A gearmotor under a roller conveyor needs a hanger that also lets its chain be tensioned. The datum is the underside of the conveyor rails. Two steel angles cross there, their upright faces 250 mm apart and 60 mm deep, and the hanger is fixed between them. The motor has a 210 mm flange with four M12 threads on a 180 mm circle, at 45 degrees to the vertical. Its shaft already carries an 84 mm sprocket when it is fitted. A new chain is taut with the shaft 289 or 293 mm below the datum, depending on the conveyor, and at least 10 mm of further lowering is needed. The chain is 19 mm wide, and its near side runs 23.5 mm from the flange face. Torque is 300 Nm, with peaks of 480 Nm, at a sprocket pitch radius of 38 mm. Make 60 a year.

At peak torque the chain pulls the motor upward with 480 / 0.038 = 12.6 kN, parallel to a flat hanger and 27 mm from its mid-plane. Across the upper bolt slots 223 mm of width remains; on 223 x 12² / 6 mm³ that makes about 64 MPa, so one plate will do. It is 12 mm S235, laser-cut 250 mm wide to fit between the angles, and welded to them. It hangs 396 mm deep, with 15 mm radii at its lower corners.

Four upright slots, 13.5 mm wide, let the flange slide 16 mm. The shaft can stand from 288 to 304 mm below the datum, so one bracket suits both chains and leaves at least 11 mm for stretch. The tightened M12 bolts hold the setting by friction. Their heads lap the slots by only about 2 mm a side and would sink into the plate, so each gets a hardened washer, 24 mm wide and 2.5 mm thick.

The middle opening is a 90 mm slot with the same travel, and the 84 mm sprocket passes through it with the motor. Plate, washer and bolt head together stand 22 mm from the flange face, 1.5 mm short of the chain, so the spring clip of the chain's joining link must go on the far side.

CAD program (build123d, mm):

```python
"""Drive bracket."""

import math
from collections import namedtuple
from build123d import *

def row(count, pitch, middle=0):
    return [middle + (k - (count - 1) / 2) * pitch for k in range(count)]


def sin(degrees):
    return math.sin(math.radians(degrees))


def cos(degrees):
    return math.cos(math.radians(degrees))


Thread = namedtuple("Thread", "flats head nut clear pitch")
M = {5: Thread(8, 3.5, 4.7, 5.5, 0.8), 6: Thread(10, 4, 5.2, 6.6, 1), 8: Thread(13, 5.3, 6.8, 9, 1.25), 10: Thread(16, 6.4, 8.4, 11, 1.5),
     12: Thread(18, 7.5, 10.8, 13.5, 1.75), 14: Thread(21, 8.8, 12.8, 15.5, 2), 16: Thread(24, 10, 14.8, 17.5, 2), 20: Thread(30, 12.5, 18, 22, 2.5), 24: Thread(36, 15, 21.5, 25, 3)}
PLATE = 12
Chain = namedtuple("Chain", "pitch teeth tip outer height width tooth hub reach")
CHAIN_10B = Chain(15.875, 15, 42, 45, 14, 19, 9, 52, 30)


def chain_span(chain, links):
    """The centre distance at which a loop of so many links is taut on two like sprockets."""
    return (links - chain.teeth) / 2 * chain.pitch


BED_Z = 700
ROLLER_Z = 760
Bed = namedtuple("Bed", "y length count pitch supports driven links eyes")
INFEED = Bed(-3080, 5400, 52, chain_span(CHAIN_10B, 28), row(4, 1766), 27, 66, (2640,))
DRIVE_BOLTS = [(90 * cos(a), 90 * sin(a)) for a in range(45, 360, 90)]
DRIVE_PLATE = 250
DRIVE_TAKE_UP = 16
CUT = Mode.SUBTRACT


def anticlockwise(points):
    area = sum(a[0] * b[1] - a[1] * b[0] for a, b in zip(points, points[1:] + points[:1]))
    return points if area > 0 else points[::-1]


def outline(plane, points):
    """A closed sketch through corners (u, v), or (u, v, radius) where they are rounded."""
    with BuildSketch(plane) as sketch:
        Polygon(*[p[:2] for p in anticlockwise(list(points))], align=None)
        for u, v, radius in (p for p in points if len(p) == 3):
            fillet(sketch.vertices().sort_by_distance((u, v, 0))[0], radius)
    return sketch.sketch


def drive_drop(bed):
    """How far under the rollers the gearmotor hangs when its chain is taut."""
    strand = chain_span(CHAIN_10B, bed.links) - bed.pitch / 2
    return math.sqrt(strand ** 2 - (bed.pitch / 2) ** 2)


half, z = DRIVE_PLATE / 2, ROLLER_Z - BED_Z - drive_drop(INFEED) + 1 - DRIVE_TAKE_UP / 2
with BuildPart() as p:
    extrude(outline(Plane.YZ, [(-half, 0), (-half, z - 100, 15), (half, z - 100, 15), (half, 0)]), PLATE)
    with BuildSketch(Plane.YZ):
        for d, centres in ((2 * CHAIN_10B.outer, [(0, 0)]), (M[12].clear, DRIVE_BOLTS)):
            with Locations(*[(u, z + v) for u, v in centres]):
                SlotCenterToCenter(DRIVE_TAKE_UP, d, rotation=90)
    extrude(amount=PLATE, mode=CUT)

result = p.part
```
